In the head of 10 t coil-turning tongs, built 12 a year, this plate hangs from a welded deck, 375 to 425 mm above a sprocket shaft, carries about 61 kN from the shaft's bearing (150 mm across, 37 wide, starting 6 mm out from the inner face), and must fix that bearing endways with a cap on six M10 screws, 182 mm circle. A reducer of 3,700 N m with its motor, about 190 kg, is flanged to the inner face exactly 315 mm below the shaft: flange 370, spigot 290, eight M12 bolts on 335 mm. Side plates 520 mm apart take M16 bolts at heights of -90, 10 and 110 mm and 16 mm locating pins at -40 and 60, which reach 22 mm in; from outside, shelf bolts M10 pass 147 and 202 mm to the right at 221 up, cables 190 either side at 183, an M6 torque-arm bolt centrally at 135, and cover screws M6 90 either side at 311.

Gears will run between the shaft and the reducer, so the 315 mm between their axes matters most. One plate carries both bores, so both can be finished in one set-up after welding. A separate reducer bracket would add a joint to that distance.

The plate is 40 mm S355, flame-cut. The bearing's seat is 34 mm deep from the outer face and leaves a 6 mm shoulder with a 140 mm hole, against which the cap holds the outer ring.

The foot is an arc of 195 mm radius about the reducer's axis. It backs the whole 370 mm flange and leaves a 50 mm ring round the spigot's bore. That bore's lead-in, a 1 mm chamfer, is on the inner edge, because the reducer's spigot enters there; on the outer edge, 40 mm further on, it would guide nothing. The reducer's torque puts only 3,700 / (8 × 0.1675) = 2.8 kN across each bolt. Tangents join the arc to the 520 mm wide part that the side plates grip. The pin holes are 24 mm deep, 2 mm more than the pins reach.

The model, in build123d:

```python
"""Long post."""

import cmath
import math
from build123d import *

LEAD_IN = 1
DECK_T = 50
DECK_TOP = 425
DECK_Z = DECK_TOP - DECK_T
THRUST_H = 42
THRUST_SEAT = 3
CELL_H = 32
SLEW_CUP_FLOOR = 8
WEIGH_CELL_Z = DECK_Z + THRUST_SEAT - CELL_H
THRUST_Z = WEIGH_CELL_Z - SLEW_CUP_FLOOR - THRUST_H
SLEW_FACE = 50
SLEW_Z = THRUST_Z - SLEW_FACE
SHELF_T = 20
SHELF_Z = SLEW_Z - 35
SHELF_SCREWS_X = (-147, -202)
SLIP_RING_ARM_Z = 135
FRAME_HALF = 260
FRAME_TOP = 160
FRAME_LOW = -140
CROSS_T = 40
POST_HALF = 225
FOOT_Z = -510
FRAME_BOLTS_Z = (-90, 10, 110)
DOWEL_D, DOWEL_L, DOWEL_OUT = 16, 32, 10  # blind pins that set the side plates true to the post
DOWEL_Z, DIAMOND_Z = DOWELS_Z = -40, 60  # in each edge a round dowel sets the place, and a diamond pin the angle
WAY_X, WAY_Z, WAY_D = 190, 183, 30  # cable ways through the posts
TILT_M = 5
TILT_WHEEL = 100
TILT_PINION = 26
MOTOR_Z = -TILT_M * (TILT_WHEEL + TILT_PINION) / 2
BEARING_D = 150
BEARING_STOP = 6
CAP_PCD = 182
REDUCER_SPIGOT = 290
REDUCER_PCD = 335
GEAR_COVER_TOP = 285
TAB_SCREW_X = 90
TAB_SCREW_UP = 26
COARSE = {4: 0.7, 5: 0.8, 6: 1, 8: 1.25, 10: 1.5, 12: 1.75, 16: 2}
TAP_DRILL = {4: 3.3, 6: 5, 8: 6.8, 10: 8.5, 12: 10.2, 16: 14}
CLEAR = {4: 4.5, 5: 5.5, 6: 6.6, 8: 9, 10: 11, 12: 13.5, 16: 17.5}


def way(degrees):
    return cmath.rect(1, math.radians(degrees))


def heading(vector):
    return math.degrees(cmath.phase(vector))


def xy(point):
    return point.real, point.imag


def ring(pcd, count, first=0):
    return [xy(pcd / 2 * way(first + 360 * k / count)) for k in range(count)]


DOWN = (Align.CENTER, Align.CENTER, Align.MAX)


def drilled(places, d, depth):
    with Locations(*places):
        Cylinder(d / 2, depth, align=DOWN, mode=Mode.SUBTRACT)


def through(points, d, thickness):
    drilled([(x, y, thickness) for x, y in points], d, thickness)


def tapped(places, d, depth, drill_depth=None):
    """The thread, and the tap drill three pitches deeper unless it goes right through."""
    drilled(places, d, depth)
    drilled(places, TAP_DRILL[d], drill_depth or depth + 3 * COARSE[d])


def sunk(places, d, mouth, depth):
    drilled(places, d, depth)
    with Locations(*places):
        Cone(d / 2, mouth / 2, (mouth - d) / 2, align=DOWN, mode=Mode.SUBTRACT)


def bored(points, d, thickness):
    """A machined bore with its lead-in on the inner face, at z = 0."""
    sunk([Location(Plane((x, y, 0), z_dir=(0, 0, -1))) for x, y in points], d, d + 2 * LEAD_IN, thickness)


def bearing_seat(point, d, depth, shoulder):
    """A seat in a cross plate, with a shoulder for the outer ring."""
    through([point], shoulder, CROSS_T)
    sunk([(*point, CROSS_T)], d, d + 2 * LEAD_IN, depth)


def tangent(point, centre, radius, side):
    """Where a line from the point touches a circle."""
    return centre + radius * way(heading(point - centre) + side * math.degrees(math.acos(radius / abs(point - centre))))


def mirrored(half):
    return [*half, *((-x, y) for x, y in half[::-1])]


def frame_edge(heights):
    return [Location(Plane((s * FRAME_HALF, z, CROSS_T / 2), z_dir=(s, 0, 0))) for s in (-1, 1) for z in heights]


def frame_threads():
    tapped(frame_edge(FRAME_BOLTS_Z), 16, 30)


def frame_dowels():
    drilled(frame_edge(DOWELS_Z), DOWEL_D, DOWEL_L - DOWEL_OUT + 2)


def post_holes(hand):
    """Holes that the post at the deck's other end has too; the top face here is the outer one."""
    tapped([(x, y, CROSS_T) for x, y in ring(CAP_PCD, 6)], 10, 20)
    through([(hand * x, SHELF_Z + SHELF_T / 2) for x in SHELF_SCREWS_X], CLEAR[10], CROSS_T)
    through([(s * WAY_X, WAY_Z) for s in (-1, 1)], WAY_D, CROSS_T)
    frame_threads()


POST_SIDE = [(FRAME_HALF, FRAME_LOW), (FRAME_HALF, FRAME_TOP), (POST_HALF, FRAME_TOP), (POST_HALF, DECK_TOP)]

touch = tangent(complex(FRAME_HALF, FRAME_LOW), 1j * MOTOR_Z, MOTOR_Z - FOOT_Z, -1)
with BuildPart() as part:
    with BuildSketch():
        with BuildLine():
            Polyline(*mirrored([xy(touch), *POST_SIDE]))
            ThreePointArc(xy(touch), (0, FOOT_Z), (-touch.real, touch.imag))
        make_face()
    extrude(amount=CROSS_T, dir=(0, 0, 1))
    bearing_seat((0, 0), BEARING_D, CROSS_T - BEARING_STOP, 140)
    post_holes(-1)
    frame_dowels()
    through([(0, SLIP_RING_ARM_Z)], CLEAR[6], CROSS_T)
    bored([(0, MOTOR_Z)], REDUCER_SPIGOT, CROSS_T)
    through([(x, MOTOR_Z + y) for x, y in ring(REDUCER_PCD, 8, 22.5)], CLEAR[12], CROSS_T)
    tapped([(s * TAB_SCREW_X, GEAR_COVER_TOP + TAB_SCREW_UP, CROSS_T) for s in (-1, 1)], 6, 14)

result = part.part
```
